An ROV lowers a cylindrical sensing unit into a ring-shaped seat on the seabed, and may arrive 18 mm off centre. Three of these parts, spaced round the unit, must bring it to within about 3 mm before its locking blocks reach the seat. They stand on a PVC pipe of 168 mm radius and 315 mm length, whose raw wall can lie 4 mm off that radius. The pipe hangs from a flange that comes to rest on the seat. The seat is 12 mm thick, and the lugs that the parts slide past stand at 190 mm radius. The locking blocks reach 45 mm below the flange. Side force is at most the unit's 200 N in water. The pipe is antifouled. The yearly need is 36.

The same PVC as the pipe can be welded to it with hot gas and takes the same antifouling, so the rib is routed from 15 mm sheet.

Its free edge has two parts. From 200 mm below the flange it starts at 170 mm radius, 20 mm inside the lugs, and slopes out over 110 mm. The last 88 mm, up to just under the flange, is a straight land at 188.5 mm radius. That leaves 1.5 mm to the lugs, and the land begins 45 mm below the blocks' lowest point, so it is between the lugs before they arrive.

Three ribs need so small a gap. Towards the space between two ribs the unit can move until both touch. With a land at 187 mm radius that is 3 mm / cos 60° = 6 mm, or about 5 mm with the lugs' curve, where 3 mm is needed. The 1.5 mm gap holds the unit within 1.5 mm / cos 60° = 3 mm.

The unit is turned to lock it, and turned back before it is lifted out. The ribs then come in front of the lugs from the side, while the blocks have 3 mm of radial play and let the unit stand up to 4.4 mm towards a rib. With 0.35 mm of antifouling, a square edge would reach 188.5 + 0.35 + 4.4 = 193.25 mm and strike the end of a lug. The land's long edges are therefore bevelled by 4 mm at 45°. The bevels start at 184.5 + 0.35 + 4.4 = 189.25 mm, inside the lugs, and push the unit back towards its centre. They leave a land 7 mm wide.

A pipe wall 4 mm out would spoil a 1.5 mm gap if the rib were cut to size first. It would also carry the blunt foot of the slope out to 174 mm, and a unit 18 mm aside would set it down on a lug: 174 + 18 = 192 mm, against 190 mm. The rib is therefore routed with 5 mm of stock along its whole free edge, welded on, and milled from the unit's true axis: the land to 188.5 mm, with its bevels, and the slope from 170 mm at its foot, or flush with the pipe where the wall stands further out. A wall the full 4 mm out still brings the pipe's own lower edge to 172 + 18 = 190 mm, and some 0.35 mm of antifouling then sets it down on the lug. The pipe's designer is therefore asked to have that edge bevelled before painting, at 45° to 169 mm radius from the same axis, so that it enters at 169 + 0.35 + 18 = 187.35 mm. The model below is the rib as milled, on a pipe of true radius; the 5 mm of stock is added for routing.

CAD program (CadQuery, mm):

```python
"""Guide rib. It stands on the pipe's wall (SILO_D), with its free edge along points (r, z).

r is measured from the unit's axis and drawn along x; z is measured from the flange's underside, upward, and drawn along y.
This is the rib as milled. It is routed with 5 mm more along its free edge.
"""

import cadquery as cq

SEAT_LUG_R = 190
SILO_D = 336
RIB_W = 15
GUIDE_R = SEAT_LUG_R - 1.5  # between two ribs the unit can move by twice this gap
GUIDE_BEVEL = 4  # on the land's long edges: they lead it past the lugs' ends when the unit is turned
GUIDE_RIB = ((GUIDE_R, -2), (GUIDE_R, -90), (SILO_D / 2 + 2, -200))

edge = GUIDE_RIB

rib = (
    cq.Workplane("XY")
    .polyline([(SILO_D / 2, edge[0][1]), *edge, (SILO_D / 2, edge[-1][1])])
    .close()
    .extrude(RIB_W)
)
side = GUIDE_R - GUIDE_BEVEL
plan = [(0, 0), (side, 0), (GUIDE_R, GUIDE_BEVEL), (GUIDE_R, RIB_W - GUIDE_BEVEL), (side, RIB_W), (0, RIB_W)]  # the rib seen from above
rib = rib.intersect(cq.Workplane("XZ").polyline(plan).close().extrude(SILO_D, both=True))

result = rib
```
